Under the hollow arm of a small drone, this part shuts in the motor's leads and passes the landing load of a leg, 18 N upward, into the arm. Measured from the motor's axis and the arm's lower edge, the arm offers a cup 16.4 mm wide with its floor 5.2 mm up and two 1.8 mm screw holes on an 11 mm circle at 120° and 240° from the outward direction, a motor screw's head 3.2 mm wide at 0° on that circle, which hangs down to 3.9 mm, then a channel 8.8 mm wide, centred 1 mm to the outer side, with screw bosses ending 6.2 mm up at 17.5 and 49 mm inboard; between 21.5 and 43.3 mm inboard the arm's lower edge is itself 5 mm higher. From 55 mm inboard on, two ribs stand in the channel and reach down to 4 mm. The leg is a hollow taper 38.5 mm long whose open top, 4.9 × 7.4 mm inside, is centred 4.65 mm outboard and 0.3 mm to the outer side. Yearly need: 100,000.

The leg's push should reach the cup's wall and the motor's seat without bending a thin lid. A 1.3 mm round plate closes the cup, two ribs cross above the leg, and two bosses rise 5.2 mm to the cup's floor. The leg stands 7.4 mm outboard of the bosses, so about two thirds of its push, 12 N, goes through the plate's rim into the cup's wall, and the rest through the bosses. Two of the motor's own M1.6 screws pass through these bosses, so the same screws hold motor, arm and cover. A skirt 16.2 mm across centres the plate in the cup and is open inboard for the leads.

The leg slips over a hollow spigot 5 mm long, with 0.1 mm of room a side for glue.

Inboard, a strip 8.3 mm wide and 1.2 mm thick closes the channel as far as 54.5 mm from the motor's axis, just short of the arm's ribs. It runs 5 mm up, level with the arm's raised edge, and bears on the two screw bosses.

The part is ABS from a two-plate mould. Every boss, rib and screw recess points along the draw, so no slide is needed.

The part in FreeCAD (millimetres):

```python
"""Front cover right.

The origin lies on the arm's hinge axis, 84.5 mm inboard of the motor's axis, level with the arm's lower edge.
+x points outboard, +z up and -y to the arm's outer side.
"""

import math
import FreeCAD as App
import Part
from FreeCAD import Vector

SIDES = (1, -1)
WALL = 1.2
THIN = 1.1
DRAFT, RIB_DRAFT = 1.0, 0.6
SMALL_CLEAR = 1.6
ARM = dict(z=39.8, length=84.5, motor=0.0, inner=4.5, outer=-6.5, strip=30.0)
NOTCH_H = 5.0
CUP_R = 9.3
SEAT_Z = 6.3
CAP_T = 1.3
COVER_SCREWS, COVER_Z = (49.0, 17.5), (NOTCH_H, NOTCH_H + WALL)
SKIRT_R, SKIRT_H, CUP_SCREW_Z = 8.1, 3.7, SEAT_Z - 2 * THIN
LEG_X, LEG_TOP, LEG_TIP = 4.65, (3.65, -5.2, 4.6, 2.0), (2.45, -4.8, 1.6, 1.6)  # half length, y from, y to, corner radius
LEG_L, SPIGOT_H = ARM["z"] - CAP_T, 5.0
BASE_PCD = 11.0
BASE_HOLES = (0, 120, 240)


def spot(a, b, h, axis="z"):
    return Vector(a, b, h) if axis == "z" else Vector(a, h, b)


def polar(r, angle, x=0.0, y=0.0):
    return x + r * math.cos(math.radians(angle)), y + r * math.sin(math.radians(angle))


def rect(a0, a1, b0, b1, r=0):
    return [(a0, b0, r), (a1, b0, r), (a1, b1, r), (a0, b1, r)]


def square(a, b, half_a, half_b, r=0):
    return rect(a - half_a, a + half_a, b - half_b, b + half_b, r)


def outline(points, h=0.0, axis="z"):
    """A closed wire through (a, b) or (a, b, corner radius)."""
    at, corners = [spot(p[0], p[1], h, axis) for p in points], []
    for k, p in enumerate(points):
        a = (at[k - 1] - at[k]).normalize()
        b = (at[(k + 1) % len(at)] - at[k]).normalize()
        if len(p) > 2 and p[2]:
            half = a.getAngle(b) / 2
            corners.append([at[k] + a * (p[2] / math.tan(half)),
                            at[k] + (a + b).normalize() * (p[2] / math.sin(half) - p[2]),
                            at[k] + b * (p[2] / math.tan(half))])
        else:
            corners.append([at[k]])
    edges = []
    for c, d in zip(corners, corners[1:] + corners[:1]):
        if len(c) > 1:
            edges.append(Part.Arc(*c).toShape())
        edges.append(Part.makeLine(c[-1], d[0]))
    return Part.Wire(edges)


def peg(a, b, h0, h1, d, draft=RIB_DRAFT):
    """A round boss or core pin, d across at h0."""
    at, direction, length = Vector(a, b, h0), Vector(0, 0, h1 - h0), abs(h1 - h0)
    if draft:
        return Part.makeCone(d / 2, d / 2 - length * math.tan(math.radians(draft)), length, at, direction)
    return Part.makeCylinder(d / 2, length, at, direction)


def leg_taper(length, wall=0.0):
    """The leg from its top at z = 0 down; with wall, the room in it."""
    def section(depth):
        half, y0, y1, r = (a + (b - a) * depth / LEG_L for a, b in zip(LEG_TOP, LEG_TIP))
        return outline(rect(-half + wall, half - wall, y0 + wall, y1 - wall, max(r - wall, 0.15)), -depth)

    return Part.makeLoft([section(0), section(length)], True, True)


def cover_strip():
    root, end, (low, high) = ARM["strip"], ARM["length"], COVER_Z
    return [(root, low), (end - 14, low, 0.6), (end - 9.7, 0, 0.6), (end - 6.5, 0),
            (end - 6.5, WALL), (end - 9.2, WALL, 0.4), (end - 13.5, high, 1.2), (root, high)]


def cup_screws():
    """Two of a motor's three screws also hold the cover, and with it the leg."""
    return [polar(BASE_PCD / 2, t, ARM["length"], ARM["motor"]) for t in BASE_HOLES[1:]]


def cup_sink(x, y):
    return peg(x, y, CUP_SCREW_Z, -CAP_T, 3.35, -RIB_DRAFT)


def rib(x, y, half_x, half_y):
    by = SKIRT_H * math.tan(math.radians(RIB_DRAFT))
    return Part.makeLoft([outline(square(x, y, half_x, half_y), 0),
                          outline(square(x, y, half_x - by, half_y - by), SKIRT_H)], True, True)


def arm_cover():
    end, motor, middle = ARM["length"], ARM["motor"], (ARM["inner"] + ARM["outer"]) / 2
    cap = Part.makeCylinder(CUP_R - 0.05, CAP_T, Vector(end, motor, -CAP_T))
    cap = cap.makeFillet(0.9, [e for e in cap.Edges if e.BoundBox.ZMax < -CAP_T + 0.01])

    # Strip that closes the channel
    y0, y1 = ARM["outer"] + THIN + 0.25, ARM["inner"] - THIN - 0.25
    strip = Part.Face(outline(cover_strip(), y0, "y")).extrude(Vector(0, y1 - y0, 0))
    strip = strip.cut([peg(end - back, middle, *COVER_Z, SMALL_CLEAR, 0) for back in COVER_SCREWS])

    # Skirt in the cup, ribs over the leg, and bosses up to the motor's seat
    skirt = peg(end, motor, 0, SKIRT_H, 2 * SKIRT_R, DRAFT)
    skirt = skirt.cut([peg(end, motor, 0, SKIRT_H, 2 * (SKIRT_R - WALL), -DRAFT),
                       Part.makeBox(7, 20, SKIRT_H, Vector(end - 10, motor - 10, 0))])
    ribs = [rib(end + 2.5, motor + s * 3.5, 5, WALL / 2) for s in SIDES]
    bosses = [peg(x, y, 0, SEAT_Z - THIN, 5.8) for x, y in cup_screws()]
    skirt = skirt.fuse(ribs + bosses).removeSplitter()
    skirt = skirt.common(peg(end, motor, 0, SEAT_Z, 2 * SKIRT_R, DRAFT))

    part = cap.fuse([strip, skirt]).removeSplitter()
    part = part.cut([hole for x, y in cup_screws() for hole in (cup_sink(x, y), peg(x, y, 0, SEAT_Z, 1.8, 0))])

    # Spigot for the leg
    part = part.fuse(leg_taper(SPIGOT_H, WALL + 0.1).translated(Vector(end + LEG_X, 0, -CAP_T)))
    part = part.cut(leg_taper(SPIGOT_H, 2 * WALL + 0.2).translated(Vector(end + LEG_X, 0, 0)))
    return part.removeSplitter()


result = arm_cover()
Part.show(result)
```
